- Clamps a scanner's signal cable onto a laser head's holder, so that arm motion never pulls on the plug, and gives the cable's screen an earth point.
- Datum: middle of the holder's rear edge, on its flat top; x to the left, y forward, z down.
- Holder top: 50 mm wide, free from y = 0 to 86, where a step rises.
- Two M4 threads in it, 8 mm deep, at (0, 34) and (0, 64).
- Cable: 8 mm, screened. It arrives from the front at about (21, 62) and leaves to the rear at about (4, 21).
- The screen's eye takes an M3 screw, reached from the -x side.
- Moves with the arm at all times; dusty.
- One per robot, 200 robots a year.

The cap has to squeeze the cable without a separate clamp. It is milled from 6061, like most small parts of a head where weight matters, and anodised black.

A neck 36 × 44 mm and 7 mm high stands on the holder and carries a plate 50 × 71 mm, 8 mm thick. The plate covers the cable where it enters and leaves the neck, and ends 3 mm short of the step.

A slanting groove, 8 mm wide and 7 deep, crosses the neck's underside along the cable's natural path. An 8 mm cable is therefore pressed about 1 mm when the screws are tight. The groove leaves 2.4 mm of metal to the nearer screw hole.

The two M4 heads are sunk 5 mm into the plate, and 16 mm screws then reach 6 mm into the holder. An M3 thread in the neck's free side takes the screen. Anodising insulates, however, so the cap alone would give the screen no sure earth; nor would bare joints give it one, since the head turns on the wrist's greased bearings. A flexible earth lead of 1.5 mm² therefore starts here: its eye goes under the M3 screw, flat against the screen's eye, and it runs beside the cable, with slack for the wrist's turns, to the earthed forearm. Through two eyes of 0.8 mm, a 6 mm screw still reaches 4.4 mm into the neck. The forearm's designer is asked for the lead's other end: an M5 thread, 10 mm deep, in a flat 12 mm wide that is masked and stays bare. With eye against eye, the cap can stay anodised all over.

The part in build123d (millimetres):

```python
"""Holder cap. The middle of the holder's rear edge, on its top, is at (0, 360, 94); z runs down, so the cap's top has the lowest z."""

import math
from functools import cache
from build123d import *

PITCHES = {2: 0.4, 2.5: 0.45, 3: 0.5, 4: 0.7, 5: 0.8, 6: 1, 8: 1.25, 10: 1.5, 12: 1.75, 16: 2}
TAP_DRILL = {2: 1.6, 2.5: 2.05, 3: 2.5, 4: 3.3, 5: 4.2, 6: 5, 8: 6.8, 10: 8.5, 12: 10.2, 16: 14}
CLEAR = {2: 2.4, 2.5: 2.9, 3: 3.4, 4: 4.5, 5: 5.5, 6: 6.6, 8: 9, 10: 11, 12: 13.5, 16: 18}
COUNTERBORE = {2.5: 5, 3: 6, 4: 8, 5: 10, 6: 11, 8: 15, 10: 18}
DRILL_POINT = 118
HOLDER_W = 50
HOLDER_TOP = 94
HOLDER_CAP, HOLDER_CAP_NECK, HOLDER_CAP_TOP, HOLDER_CAP_T, NECK_SCREW_F = (372, 443), (386, 430, 36), 79, 8, 419
HOLDER_CAP_SCREWS = [(0, 394), (0, 424)]
CABLE_GRIP, CABLE_GRIP_SIZE = [(4, 381), (21, 422)], (8, 7)  # the groove in which the cap clamps the scanner's cable
HOLDER_CAP_SINK = 5


def tan(a):
    return math.tan(math.radians(a))


def mirrored(points):
    return [(x, -y) for x, y in points]


def face_at(origin, out, x=None):
    """The plane of a face, with its normal out of the metal."""
    return Plane(origin, x_dir=x or ((0, 1, 0) if out[0] else (1, 0, 0)), z_dir=out)


def outline(points, discs=(), blend=0):
    """A face through points (x, y, corner radius), joined to discs (x, y, r) by a blend."""
    if sum(a[0] * b[1] - a[1] * b[0] for a, b in zip(points, [*points[1:], points[0]])) < 0:
        points = points[::-1]
    with BuildSketch(mode=Mode.PRIVATE) as shape:
        Polygon(*[p[:2] for p in points], align=None)
        for x, y, r in (p for p in points if len(p) > 2 and p[2]):
            fillet(shape.vertices().sort_by_distance((x, y, 0))[0], r)
        for x, y, r in discs:
            inward = shape.face().center() - Vector(x, y)
            with Locations(Location((x, y), math.degrees(math.atan2(inward.Y, inward.X)))):
                Circle(r)
        if blend:
            ways = lambda v: [e.tangent_at(Vector(v)) for e in shape.edges() if e.distance_to(v) < 1e-5]
            fillet([v for v in shape.vertices() if len(w := ways(v)) == 2 and abs(w[0].dot(w[1])) < 0.9999
                    and any(abs(math.hypot(v.X - x, v.Y - y) - r) < 1e-4 for x, y, r in discs)], blend)
    return shape.face()


def oblong(x0, x1, y0, y1, r):
    return outline([(x0, y0, r), (x1, y0, r), (x1, y1, r), (x0, y1, r)])


def prism(face, plane, height, taper=0, mode=Mode.ADD):
    """Extrudes a face from a plane, narrowing by the taper."""
    return extrude(plane * face, abs(height), dir=plane.z_dir * math.copysign(1, height), taper=taper, mode=mode)


def turned(points, plane=Plane.XY, mode=Mode.ADD):
    """Revolves a profile (r, z, corner radius) about the plane's normal."""
    side = Plane(plane.origin, x_dir=plane.x_dir, z_dir=-plane.y_dir)
    return revolve(side * outline(points), Axis(plane.origin, plane.z_dir), mode=mode)


def cut(tool, plane, points):
    add([plane * Pos(*at) * tool for at in points], mode=Mode.SUBTRACT)


def point_length(d):
    return d / 2 / tan(DRILL_POINT / 2)


def sunk(plane, points, d, depth, above=0):
    """Flat-bottomed holes."""
    cut(turned([(0, above), (d / 2, above), (d / 2, -depth), (0, -depth)], mode=Mode.PRIVATE), plane, points)


def tap_drill_depth(m, depth):
    return depth + 2 * PITCHES[m]


def tapped(plane, points, m, depth):
    """Blind threads, drilled two pitches deeper."""
    r, end = TAP_DRILL[m] / 2, tap_drill_depth(m, depth)
    cut(turned([(0, 0), (m / 2, 0), (m / 2, -depth), (r, -depth), (r, -end), (0, -end - point_length(2 * r))], mode=Mode.PRIVATE), plane, points)


def counterbored(plane, points, m, sink, depth, above=0):
    sunk(plane, points, CLEAR[m], depth)
    sunk(plane, points, COUNTERBORE[m], sink, above)


def slot_face(length, width, at=(0, 0), angle=0):
    with BuildSketch(mode=Mode.PRIVATE) as shape:
        with Locations(at):
            SlotOverall(length, width, rotation=angle)
    return shape.face()


def level(z, up=1):
    return face_at((0, 0, z), (0, 0, up))


def slot_between(start, end, width):
    a, b = Vector(*start), Vector(*end)
    return slot_face((b - a).length + width, width, (a + b) / 2, math.degrees(math.atan2(b.Y - a.Y, b.X - a.X)))


HOLDER_CAP_LOW = HOLDER_CAP_TOP + HOLDER_CAP_T
NECK_SCREW_FACE = face_at((-HOLDER_CAP_NECK[2] / 2, NECK_SCREW_F, (HOLDER_CAP_LOW + HOLDER_TOP) / 2), (-1, 0, 0))


def holder_cap_outlines():
    return oblong(-HOLDER_W / 2, HOLDER_W / 2, *HOLDER_CAP, 2), oblong(-HOLDER_CAP_NECK[2] / 2, HOLDER_CAP_NECK[2] / 2, *HOLDER_CAP_NECK[:2], 2)


@cache
def make_holder_cap():
    plate, neck = holder_cap_outlines()
    with BuildPart() as cap:
        prism(plate, level(HOLDER_CAP_TOP), HOLDER_CAP_T)
        prism(neck, level(HOLDER_CAP_LOW), HOLDER_TOP - HOLDER_CAP_LOW)
        counterbored(level(HOLDER_CAP_TOP, -1), mirrored(HOLDER_CAP_SCREWS), 4, HOLDER_CAP_SINK, HOLDER_TOP - HOLDER_CAP_TOP)
        prism(slot_between(*CABLE_GRIP, CABLE_GRIP_SIZE[0]), level(HOLDER_TOP), -CABLE_GRIP_SIZE[1], mode=Mode.SUBTRACT)
        tapped(NECK_SCREW_FACE, [(0, 0)], 3, 7)  # for the eyes of the screen and of its earth lead, one flat on the other
    return cap.part


result = make_holder_cap()
```
